A small trolley lowers a claw on a cord. This part hangs under the trolley's base and carries the whole winch. 1,200 a year.

Datum: the base's underside, the cord's line (x = 0), and the part's front face, 6 mm behind the cord. Positions are x, then depth below the base.
- Base screws: M3 at x = ±20, 9 mm behind the face.
- Gear motor behind: 12 mm boss at (-23, 16.5), M2.5 screws on a 17 mm circle.
- Posts, M3: (-5, 10.5) and (3.8, 9).
- Slack lever: 4 mm pin at (-21, 33). A roller 9.5 mm to its right swings 12 degrees down; its screw head, 5.6 mm, faces the part.
- Switches, screws 9.5 mm apart: (-24, 48.2), adjustable 0.9 mm up and down, and (22, 39.4).
- Stop bracket, M3: (9, 38.5). Socket, M2 at 20 mm: (18, 49.5). Cables, through a rubber grommet for an 8 mm hole: (27, 12.5).
- Room: 71 mm wide, 56 mm deep.
- Cord pull: 3.7 N working, 33 N stalled.

Everything the cord touches has to line up, so I put all of it on one sheet and let a single laser cut set the positions. The material is 1.5 mm stainless steel 304, tumbled, which needs no paint that would fill small holes or upset the motor's seat.

One fold makes an L. The short flange lies under the base, with two holes for self-clinching nuts; the plate hangs 53.5 mm down. It is 67 mm wide, which leaves 2 mm on each side. A stalled winch pulls 33 N on the cord, 15 mm in front of the base screws, or 495 N mm. Across the 58 mm left beside the two nut holes, that bends the flange to about 23 MPa.

A slot, 7.6 x 6.2 mm, surrounds the roller's screw head. Its ends stop the lever after 12 degrees, so no separate stops are needed. The slack switch has upright slots with 0.9 mm of travel either way; the top switch has plain holes.

The model, in CadQuery:

```python
"""Winch plate. z points up, with the base's underside at -5.5; y points back, with the front face at -1 and the cord at -7."""

import math
import cadquery as cq

PLATE = 1.5  # the sheet's thickness
BEND_R = 1.5
M2, M2_5, M3, M4, M6 = 2, 2.5, 3, 4, 6
CLEAR = {M2: 2.4, M2_5: 2.9, M3: 3.4, M4: 4.5, M6: 6.6}
CLINCH = {M3: (4.2, 6.3, 1.5), M4: (5.4, 7.9, 2), M6: (8.7, 11, 4)}  # shank, body, height
NUT_HOLE = CLINCH[M3][0]
PIN_HOLE = 4.2
SWITCH_HOLES = 9.5
SWITCH_HINGE = (-8.6, 7.6)
SWITCH_LEVER = 16
SWITCH_DOWN = 3.4
SWITCH_PRESSED = 8.7  # the switch lever's tip over the holes, when what presses it is at its stop; it switches at 9.1 and ends at 8.3
SWITCH_SET = 0.9
TOP_LEVER, TOP_LEVER_TIP = 27, 3.6  # the top switch's long lever, and how near to the cord it ends
BASE_Z = -4
CHASSIS_SCREWS = [(-20, 8), (20, 8)]
MOTOR_BOSS = 12
MOTOR_PCD = 17
WINCH_Y, WINCH_X, WINCH_LOW = -1, 35, -59
POST_D = 5
CORD_GAP = 0.4
SPOOL_AT = (-23, -22)
PULLEY_AT = (-5, -16)
PULLEY_D = 12
KEEP_ANGLE = 10  # a second post stands at the pulley's rim and keeps the cord in its groove
LEVER_AT = (-21, -38.5)
LEVER_ARM = 9.5
LEVER_FOOT = 6.5
LEVER_SWING = 12
SLACK_SWITCH = (-24, LEVER_AT[1] - LEVER_FOOT - SWITCH_PRESSED)
SLEEVE_HEAD_H = 1.5
SLEEVE_TOP = -31
SLEEVE_PARK = 3
HEAD_REST = SLEEVE_TOP - SLEEVE_HEAD_H - SLEEVE_PARK
EAR_TOP = HEAD_REST - 1.5
EAR_SPAN = 14
EAR_SCREW = 9
TOP_SWITCH = (TOP_LEVER_TIP + TOP_LEVER + SWITCH_HINGE[0], HEAD_REST - SWITCH_PRESSED - (TOP_LEVER - SWITCH_LEVER) * math.sin(math.radians(SWITCH_DOWN)))
TROLLEY_PLUG = (18, -55)
WINCH_LEAD = (27, -18)
WINCH_LEAD_D = 8


def level(z):
    """Sketch plane x, y; it looks up."""
    return cq.Workplane("XY", origin=(0, 0, z))


def front(y):
    """Sketch plane x, z; it looks to the front."""
    return cq.Workplane("XZ", origin=(0, y, 0))


def side(x):
    """Sketch plane y, z; it looks to the right."""
    return cq.Workplane("YZ", origin=(x, 0, 0))


def polar(centre, radius, degrees):
    return (centre[0] + radius * math.cos(math.radians(degrees)), centre[1] + radius * math.sin(math.radians(degrees)))


PLUG_HOLES = 20
BASE_UNDER = BASE_Z - PLATE
GUIDE_AT = (LEVER_AT[0] + LEVER_ARM, LEVER_AT[1])
POSTS = [PULLEY_AT, polar(PULLEY_AT, (PULLEY_D + POST_D) / 2 + CORD_GAP, KEEP_ANGLE)]
TOP_SWITCH_SCREWS = [(TOP_SWITCH[0] + s * SWITCH_HOLES / 2, TOP_SWITCH[1]) for s in (-1, 1)]


def motor_screws(centre, degrees=0):
    return [polar(centre, MOTOR_PCD / 2, degrees + turn) for turn in (0, 180)]


back = CHASSIS_SCREWS[0][1] + 6
bend = BEND_R + PLATE  # the bend's outer radius
plate = (
    side(0)
    .moveTo(back, BASE_UNDER)
    .lineTo(WINCH_Y + bend, BASE_UNDER)
    .tangentArcPoint((WINCH_Y, BASE_UNDER - bend), relative=False)
    .lineTo(WINCH_Y, WINCH_LOW)
    .lineTo(WINCH_Y + PLATE, WINCH_LOW)
    .lineTo(WINCH_Y + PLATE, BASE_UNDER - bend)
    .tangentArcPoint((WINCH_Y + bend, BASE_UNDER - PLATE), relative=False)
    .lineTo(back, BASE_UNDER - PLATE)
    .close()
    .extrude(WINCH_X - 1.5, both=True)
)

ends = (GUIDE_AT, polar(LEVER_AT, LEVER_ARM, -LEVER_SWING))
plate = (
    plate.copyWorkplane(front(WINCH_Y))
    .pushPoints([SPOOL_AT])
    .circle((MOTOR_BOSS + 0.2) / 2)
    .pushPoints(motor_screws(SPOOL_AT, 135))
    .circle(CLEAR[M2_5] / 2)
    .pushPoints([LEVER_AT])
    .circle(PIN_HOLE / 2)
    .pushPoints(POSTS)
    .circle(CLEAR[M3] / 2)
    .pushPoints([((ends[0][0] + ends[1][0]) / 2, (ends[0][1] + ends[1][1]) / 2)])
    .slot2D(math.dist(*ends) + 5.6, 6.2, 90 - LEVER_SWING / 2)  # the guide's screw head stops at both ends
    .pushPoints([(SLACK_SWITCH[0] + s * SWITCH_HOLES / 2, SLACK_SWITCH[1]) for s in (-1, 1)])
    .slot2D(2 * SWITCH_SET + M2 + 0.2, M2 + 0.2, 90)
    .pushPoints(TOP_SWITCH_SCREWS)
    .circle(CLEAR[M2] / 2)
    .pushPoints([(EAR_SCREW, EAR_TOP - EAR_SPAN / 2)])
    .circle(NUT_HOLE / 2)
    .pushPoints([(TROLLEY_PLUG[0] + s * PLUG_HOLES / 2, TROLLEY_PLUG[1]) for s in (-1, 1)])
    .circle(CLEAR[M2] / 2)
    .pushPoints([WINCH_LEAD])
    .circle(WINCH_LEAD_D / 2)
    .cutBlind(-PLATE)
)

plate = (
    plate.copyWorkplane(level(BASE_UNDER))
    .pushPoints(CHASSIS_SCREWS)
    .circle(NUT_HOLE / 2)
    .cutBlind(-PLATE)
)

result = plate
```
